Two nested upright shafts of a lapping machine, with their wheels about 5.5 kg or 54 N, stand on the end of this screw, which also sets their end play to 0.2 mm. It works in an M12 x 1.25 thread through a 10 mm steel deck and is locked by a 6 mm thin nut underneath; measured from the deck's underside, the inner shaft's end face is 12 mm up and a motor's housing 41 mm down, with fins that begin 18 mm beside the screw's axis and reach up to 30 mm down, and a spanner has to get in between. That shaft is of hardenable stainless steel, turns at 42 rpm in grease, and has two keyways running out at its end that leave 11 mm of solid face between them; 120 screws are needed a year.

A steel tip under a turning steel shaft could gall, so the whole screw is phosphor bronze and its end is the bearing. The thread's 1.1 mm lead-in leaves a flat 9.8 mm across. That lies inside the 11 mm between the keyways, so no slot edge scrapes over it. The pressure is 54 N / 75 mm² = 0.7 MPa.

The fine thread makes the setting easy: run the screw up until the play is gone, then back it off a sixth of a turn, 1.25 / 6 = 0.2 mm.

Its length adds up from the neighbours: 12 mm from the shaft down to the deck's underside, 6 mm of nut, 8 mm free for adjustment and a 7 mm head make 33 mm. The head then ends 20 mm above the motor's housing and 9 mm above the tops of its fins, which leaves room for a spanner.

I turn it from 17 mm hexagon bar, so the head needs no milling. A 2.5 mm relief lets the thread run out under it.

CAD program (build123d, mm):

```python
"""Footstep screw, head down: z = 0 is the head's lower face, 21 below the deck's underside."""

from collections import namedtuple
from math import radians, tan
from build123d import *

Thread = namedtuple("Thread", "d pitch lead relief width")
M12_FINE = Thread(12, 1.25, 1.1, 10.2, 2.5)
UNDERCUT_W, UNDERCUT_DEPTH = 2.5, 0.3
UNDERCUT_R, UNDERCUT_ANGLE = 0.6, 15
UNDERCUT_RAMP = UNDERCUT_DEPTH / tan(radians(UNDERCUT_ANGLE))
LOW_SHOULDER = 0.8  # a lower shoulder has none
FOOTSTEP_L, FOOTSTEP_FLATS, FOOTSTEP_HEAD = 26, 17, 7


def stepped(start, *steps, edge=0.5, zero=0, ground=()):
    """Half section of a turned body: each step is a diameter, the height at which it ends and, on a thread or seat, its lead-in.
    Outside corners are chamfered, and the ground diameters are undercut at their shoulders."""
    points, roots, radii = [(0, start)], [], [0, *(step[0] / 2 for step in steps), 0]
    for k, (d, end, *lead) in enumerate(steps):
        r = d / 2
        for z, inward, beside in ((start, 1, radii[k]), (end, -1, radii[k + 2])):
            if d in ground and beside - r > LOW_SHOULDER:
                corner = [(r - UNDERCUT_DEPTH, z), (r - UNDERCUT_DEPTH, z + inward * (UNDERCUT_W - UNDERCUT_RAMP)), (r, z + inward * UNDERCUT_W)]
                roots.append((r - UNDERCUT_DEPTH, z - zero, 0))
            else:
                size = max(min(*lead, r - beside), 0) if lead else edge * (r - beside > 4 * edge)
                corner = [(r - size, z), (r, z + inward * size)]
            points += corner[::inward]
        start = end
    with BuildSketch(Plane.XZ) as section:
        Polygon(*dict.fromkeys((round(r, 4), z - zero) for r, z in points + [(0, start)]), align=None)
        for root in roots:
            fillet(section.vertices().sort_by_distance(root)[0], UNDERCUT_R)
    return section.sketch


def thread_above(size, shoulder, tip):
    return (size.relief, shoulder + size.width), (size.d, tip, size.lead)


def hexagon(flats, z=0):
    with BuildSketch(Plane.XY.offset(z)) as sketch:
        RegularPolygon(flats / 2, 6, major_radius=False)
    return sketch.sketch


def hex_body(flats, height):
    """A length of hexagon bar with its corners turned off."""
    with BuildPart() as body:
        extrude(hexagon(flats), height)
        revolve(stepped(0, (1.2 * flats, height, 0.11 * flats)), mode=Mode.INTERSECT)
    return body.part


with BuildPart() as screw:
    add(hex_body(FOOTSTEP_FLATS, FOOTSTEP_HEAD))
    revolve(stepped(FOOTSTEP_HEAD, *thread_above(M12_FINE, FOOTSTEP_HEAD, FOOTSTEP_HEAD + FOOTSTEP_L), edge=0))

result = screw.part
```
